The robot's rear module is a box of two vacuum-formed ASA halves, glued rim to rim. We need something inside the seam that lines them up and backs the glue. At the seam the inside measures 331.6 mm wide and 350.6 mm tall, with corners of about 9 mm radius. From there all four walls of both halves close in by 3 degrees, except the top of the front half. That half is only 23 mm deep, and its top edge rounds over right from the seam: the inside radius is 23 mm, and 12 mm ahead of the seam the top is 5.5 mm lower. Formed rims vary a little in size. On each flank of the rear half two nuts with 12 mm bases are already bonded inside: one 14 mm behind the seam and 24 mm above the module's underside, the other 12 mm behind and 174 mm above. The rear half is fitted out first, then the front half goes on blind. The joint carries no equipment, but it must keep out rain. 80 a year.

Two tapers meeting at a ridge would need a split tool, and 80 a year do not pay for one. The band is sintered in PA12 and left bare, so that the glue grips.

It laps each half by 12 mm and follows the 3 degree walls both ways, and the rounded top edge of the front half, so each half centres itself as it slides on. There is 0.15 mm all round for glue. The section is only 2 mm thick, and an 8 mm slit at the bottom lets the ring spring to the size of the actual rims.

The bonded nuts reach into the rear lap, so four notches in that edge clear them, with 1.1 mm or more ahead of each base. The front lap needs no notches, so it guides its half all round but for the slit.

The part in build123d (millimetres):

```python
"""Seam band. Its two tapers centre the halves on each other; it is slit at the bottom, and springs to the size of their rims.

X points forward and Z up, from the robot's origin: the seam is at x = -232, and the module's underside meets it at z = 348.
"""

import math
from typing import NamedTuple
from build123d import *

Y = Vector(0, 1, 0)
Z = Vector(0, 0, 1)
RIGHT, LEFT = SIDES = (-1, 1)
REAR_X = -203
SHEET = 2
SEAL_GAP = 4
WHITE_REAR, WHITE_FRONT, WHITE_HALF, WHITE_WALL = -401, REAR_X - SHEET - SEAL_GAP, 169, 3.2
RIM_X = -232
GLUE_GAP = 0.15
WHITE_DRAFT = 3
WHITE_Z = (225, 705)
WHITE_SPLIT = 348
PANEL_T = 3
BAND_LAP, BAND_T = 12, 2  # a band inside the seam laps both halves
CUT, KEEP = Mode.SUBTRACT, Mode.INTERSECT


def tan(angle):
    return math.tan(math.radians(angle))


def point(place, *at):
    return (place * Pos(Vector(*at))).position


def heading(place, way):
    return point(place, way) - place.position


def outline(corners):
    """A polygon of (u, v) or (u, v, corner radius)."""
    if sum(a[0] * b[1] - a[1] * b[0] for a, b in zip(corners, corners[1:] + corners[:1])) < 0:
        corners = corners[::-1]
    with BuildSketch() as sketch:
        Polygon(*[c[:2] for c in corners], align=None)
        for u, v, radius in (c for c in corners if len(c) > 2 and c[2]):
            fillet(sketch.vertices().sort_by_distance((u, v, 0))[0], radius)
    return sketch.sketch


def both_halves(corners):
    """A half outline and its mirror image in v."""
    return corners + [(c[0], -c[1], *c[2:]) for c in corners[::-1]]


def oblong(u0, u1, v0, v1, radius=0):
    return outline([(u0, v0, radius), (u1, v0, radius), (u1, v1, radius), (u0, v1, radius)])


def upward(sketch, z0, z1, mode=Mode.ADD, place=Pos()):
    """Extrudes a sketch in (x, y)."""
    extrude(place * Pos(0, 0, z0) * sketch, z1 - z0, dir=heading(place, Z), mode=mode)


def across(sketch, y0, y1, mode=Mode.ADD):
    """Extrudes a sketch in (x, z)."""
    extrude(Plane.XZ.offset(-y0) * sketch, y1 - y0, dir=Y, mode=mode)


def block(x0, x1, y0, y1, z0, z1, mode=Mode.ADD, radius=0):
    upward(oblong(x0, x1, y0, y1, radius), z0, z1, mode)


class Screws(NamedTuple):
    """A set of like screws: where their heads bear, the way they point, and what they clamp."""
    kind: str
    d: float
    length: float
    seats: list
    way: Vector
    grip: float

    def at(self, depth):
        return [Vector(p) + self.way * depth for p in self.seats]

    @property
    def thread_depth(self):
        return self.length - self.grip + 2

    def moved(self, place):
        return self._replace(seats=[point(place, p) for p in self.seats], way=heading(place, self.way))


def sideways(kind, d, length, elevation, y, way, grip):
    return Screws(kind, d, length, [(x, y, z) for x, z in elevation], Y * way, grip)


FLANKS = {s: Pos(RIM_X, s * WHITE_HALF, 0) * Rot(0, 0, s * WHITE_DRAFT) * Pos(-RIM_X, 0, 0) for s in SIDES}
PANEL_HOLES = [(-378, 408), (-357, 461), (-289, 461), (-274, 424), (-282, 396), (-246, 372), (-370, 332)]
PANEL_SCREWS = {s: sideways("button", 3, 10, PANEL_HOLES, s * PANEL_T, -s, PANEL_T).moved(FLANKS[s]) for s in SIDES}
FLANK_SCREWS = {s: sideways("button", 3, 8, [(-360, 514), (-244, 522)], 0, -s, WHITE_WALL).moved(FLANKS[s]) for s in SIDES}  # they blank the fixings for optional modules


def white_body(which, inset):
    """The solid of the "shell" behind the seam, the "front" before it, or the "skirt" below; the first two reach 20 past the seam."""
    way = 1 if which == "front" else -1
    far, past = (WHITE_FRONT if way > 0 else WHITE_REAR) - way * inset, RIM_X - way * 20
    lean = lambda x: inset + way * (x - RIM_X) * tan(WHITE_DRAFT)
    low, top = (lambda x: WHITE_SPLIT + lean(x)), (lambda x: WHITE_Z[1] - lean(x))
    corners = {"shell": [(past, low(past)), (far, low(far), 14 - inset), (far, 535 - inset / 4, 60 - inset), (-317 + 0.55 * inset, top(-317), 50 - inset), (past, top(past))],
               "front": [(past, low(past)), (far, low(far), 14 - inset), (far, top(far), 26 - inset), (past, top(past))],
               "skirt": [(past, WHITE_Z[0] + inset), (far, WHITE_Z[0] + inset, 16 - inset), (far, 400, 16), (past, 400)]}[which]
    with BuildPart() as part:
        across(outline(corners), -200, 200)
        upward(outline(both_halves([(x, WHITE_HALF - lean(x)) for x in (past, far + way)])), 200, 720, KEEP)
        flanks = [face for face in part.faces() if abs(face.normal_at().Y) > 0.9]
        fillet([edge for face in flanks for edge in face.edges() if abs(edge.center().X - past) > 1], 12 - inset)
    return part.part


with BuildPart() as part:
    for which, way in (("shell", -1), ("front", 1)):
        with BuildPart():
            add(white_body(which, WHITE_WALL + GLUE_GAP))
            add(white_body(which, WHITE_WALL + GLUE_GAP + BAND_T), mode=CUT)
            block(RIM_X, RIM_X + way * BAND_LAP, -200, 200, 200, 720, KEEP)
    block(RIM_X - 20, RIM_X + 20, -4, 4, WHITE_SPLIT, WHITE_SPLIT + 20, CUT)
    for x, _, z in (*PANEL_SCREWS[LEFT].seats, *FLANK_SCREWS[LEFT].seats):
        if x > RIM_X - 20:  # clears the bonding nuts
            across(oblong(x - 20, x + 7.5, z - 8, z + 8, 7), -200, 200, CUT)

result = part.part
```
